This plate closes the front of a 100 x 50 mm drive case and locates its connectors. Datum: bottom centre, seen from the front; x right, z up.

- D-sub 15 at (-23.5, 19.2), wide side up, posts 33.32 apart; D-sub 9 at (-28.2, 34.8), wide side down, posts 24.99 apart. Flanges lie behind the plate. Shells are 24.7 and 16.4 wide, 7.9 high, and the plugs' shells pass around them. Post studs are 2.84, hexagons 4.75 across flats. Heights vary ±0.4.
- Two 9.4 mm knobs at (-6.8, 33.5) and (3.2, 33.5), already fitted when the plate goes on.
- Power inlet at (30.3, 27.9): body 18 mm, three screws on a 26 mm circle at 90°, 210° and 330°, into M3 clinch nuts for 4.4 mm holes.
- Flush M3 countersunk case screws at (±44, 3.5), (±44, 46.5) and (0, 3.5).
- Nuts 7.8 x 3 mm slide in past it at x ±32, top and bottom, up to 5 mm from the edge.

Plugs are worked by hand. 2,000 a year.

A flat part with many openings suits laser cutting, followed by countersinking. 5052-H32 sheet takes the clinch nuts. At 1.9 mm, each countersink is 1.45 mm deep and leaves a 0.45 mm land; 1.5 mm sheet would leave almost none.

The D openings are 1.6 mm larger than the shells all round, so the plugs' shells can enter. The post holes are upright slots, 3.2 x 3.8 mm, which absorb the ±0.4 mm in height while the hexagons still cover them. About 1.2 mm of metal remains between slot and D.

The knob openings are 10.4 mm, so the plate drops over the fitted knobs with 0.5 mm to spare. At 10 mm pitch they run into each other. A 5.6 mm high link removes the sharp points this would leave.

The inlet hole is 18.6 mm. Notches 8.2 x 5 mm let the nuts pass.

The tightest place is the 0.35 mm between the case screws' countersinks and the plate's edge, so edge finishing must be light.

The model, in FreeCAD:

```python
"""Front plate."""

from math import cos, radians, sin, sqrt, tan

import FreeCAD as App
import Part
from FreeCAD import Vector

WIDTH = 100
HEIGHT = 50
CORNER = 2
PLATE = 1.9  # stock sheet
SLOT_X = 32
SLOT_W = 8.2
SLOT_H = 5
PORT_X, PORT_Z = 44, 3.5
PORTS = [(x, z) for z in (PORT_Z, HEIGHT - PORT_Z) for x in (-PORT_X, PORT_X)]
PLATE_SCREWS = PORTS + [(0, PORT_Z)]
M3_CLEAR = 3.4
SINK = 6.3
DA15 = {"posts": 33.32, "shell": 24.7}
DE9 = {"posts": 24.99, "shell": 16.4}
SHELL_H = 7.9
SIDE_ANGLE = 10
SOCKET_AXIS = 6.3
CUTOUT_ROOM = 1.6
PUMP_X, PUMP_Z, BUS_X = -23.5, 19.2, -28.2
POST_HOLE, POST_SLOT = 3.2, 3.8  # upright slots take up the height of the boards
BOARD = 1.6
STACK = 14
POWER_TOP = PUMP_Z - SOCKET_AXIS
CONTROL_TOP = POWER_TOP + STACK + BOARD
BUS_Z = CONTROL_TOP + SOCKET_AXIS
KNOB_X = (-6.8, 3.2)
KNOB_HOLE, KNOB_LINK = 10.4, 5.6
SWITCH_AXIS = 5
KNOB_Z = CONTROL_TOP + SWITCH_AXIS
INLET_X = 30.3
INLET_Z = 27.9
INLET_PCD = 26
INLET_BACK_D = 18
CLINCH_HOLE = 4.4
THIRDS = [(cos(radians(a)), sin(radians(a))) for a in (210, 90, 330)]
INLET_SCREWS = [(INLET_X + INLET_PCD / 2 * c, INLET_Z + INLET_PCD / 2 * s) for c, s in THIRDS]


def upright_edges(shape):
    """The edges that run through the thickness of the sheet."""
    return [e for e in shape.Edges
            if len(e.Vertexes) == 2 and abs(e.Vertexes[0].Z - e.Vertexes[1].Z) > PLATE / 2]


def prism(curves):
    """A closed profile, extruded through the sheet."""
    wire = Part.Wire([c.toShape() for c in curves])
    return Part.Face(wire).extrude(Vector(0, 0, PLATE))


def d_shape(socket, grow=0, way=1):
    """The D of a socket's shell, grown all round."""
    radius, h = 2.5 + grow, SHELL_H + 2 * grow
    top = socket["shell"] + 2 * grow + 2 * radius * (1 / tan(radians(45 - SIDE_ANGLE / 2)) - 1)
    short = top - 2 * h * tan(radians(SIDE_ANGLE))
    points = [
        Vector(-top / 2, -h / 2, 0),
        Vector(top / 2, -h / 2, 0),
        Vector(short / 2, h / 2, 0),
        Vector(-short / 2, h / 2, 0),
    ]
    d = Part.Face(Part.makePolygon(points + points[:1])).extrude(Vector(0, 0, PLATE))
    d = d.makeFillet(min(radius, 3), upright_edges(d))
    return d.rotated(Vector(0, 0, 0), Vector(0, 0, 1), 90 + 90 * way)


def post_slot():
    """An upright slot for a socket's post."""
    r = POST_HOLE / 2
    s = (POST_SLOT - POST_HOLE) / 2
    return prism([
        Part.LineSegment(Vector(r, -s, 0), Vector(r, s, 0)),
        Part.Arc(Vector(r, s, 0), Vector(0, s + r, 0), Vector(-r, s, 0)),
        Part.LineSegment(Vector(-r, s, 0), Vector(-r, -s, 0)),
        Part.Arc(Vector(-r, -s, 0), Vector(0, -s - r, 0), Vector(r, -s, 0)),
    ])


def knob_cutout():
    """Both knob holes and the link between them."""
    r, link = KNOB_HOLE / 2, KNOB_LINK / 2
    reach = sqrt(r**2 - link**2)
    left, right = KNOB_X[0] + reach, KNOB_X[1] - reach
    low, high = KNOB_Z - link, KNOB_Z + link
    return prism([
        Part.LineSegment(Vector(left, low, 0), Vector(right, low, 0)),
        Part.Arc(Vector(right, low, 0), Vector(KNOB_X[1] + r, KNOB_Z, 0), Vector(right, high, 0)),
        Part.LineSegment(Vector(right, high, 0), Vector(left, high, 0)),
        Part.Arc(Vector(left, high, 0), Vector(KNOB_X[0] - r, KNOB_Z, 0), Vector(left, low, 0)),
    ])


def plate_blank():
    """An end plate with its slot notches and screw holes, outer face up."""
    plate = Part.makeBox(WIDTH, HEIGHT, PLATE, Vector(-WIDTH / 2, 0, 0))
    plate = plate.makeFillet(CORNER, upright_edges(plate))
    plate = plate.cut([
        Part.makeBox(SLOT_W, SLOT_H, PLATE, Vector(x - SLOT_W / 2, z, 0))
        for x in (-SLOT_X, SLOT_X) for z in (0, HEIGHT - SLOT_H)
    ])
    plate = plate.makeFillet(
        0.5, [e for e in upright_edges(plate) if abs(e.CenterOfMass.x) < PORT_X])
    sink_depth = (SINK - M3_CLEAR) / 2
    for x, z in PLATE_SCREWS:
        plate = plate.cut(Part.makeCylinder(M3_CLEAR / 2, PLATE, Vector(x, z, 0)))
        plate = plate.cut(
            Part.makeCone(M3_CLEAR / 2, SINK / 2, sink_depth, Vector(x, z, PLATE - sink_depth)))
    return plate


cutouts = []
for socket, at, way in ((DA15, (PUMP_X, PUMP_Z), 1), (DE9, (BUS_X, BUS_Z), -1)):
    centre = Vector(at[0], at[1], 0)
    cutouts.append(d_shape(socket, CUTOUT_ROOM, way).translated(centre))
    for side in (-1, 1):
        cutouts.append(post_slot().translated(centre + Vector(side * socket["posts"] / 2, 0, 0)))
cutouts.append(knob_cutout())
cutouts.append(Part.makeCylinder(INLET_BACK_D / 2 + 0.3, PLATE, Vector(INLET_X, INLET_Z, 0)))
for x, z in INLET_SCREWS:
    cutouts.append(Part.makeCylinder(CLINCH_HOLE / 2, PLATE, Vector(x, z, 0)))

result = plate_blank().cut(cutouts).removeSplitter()
Part.show(result)
```
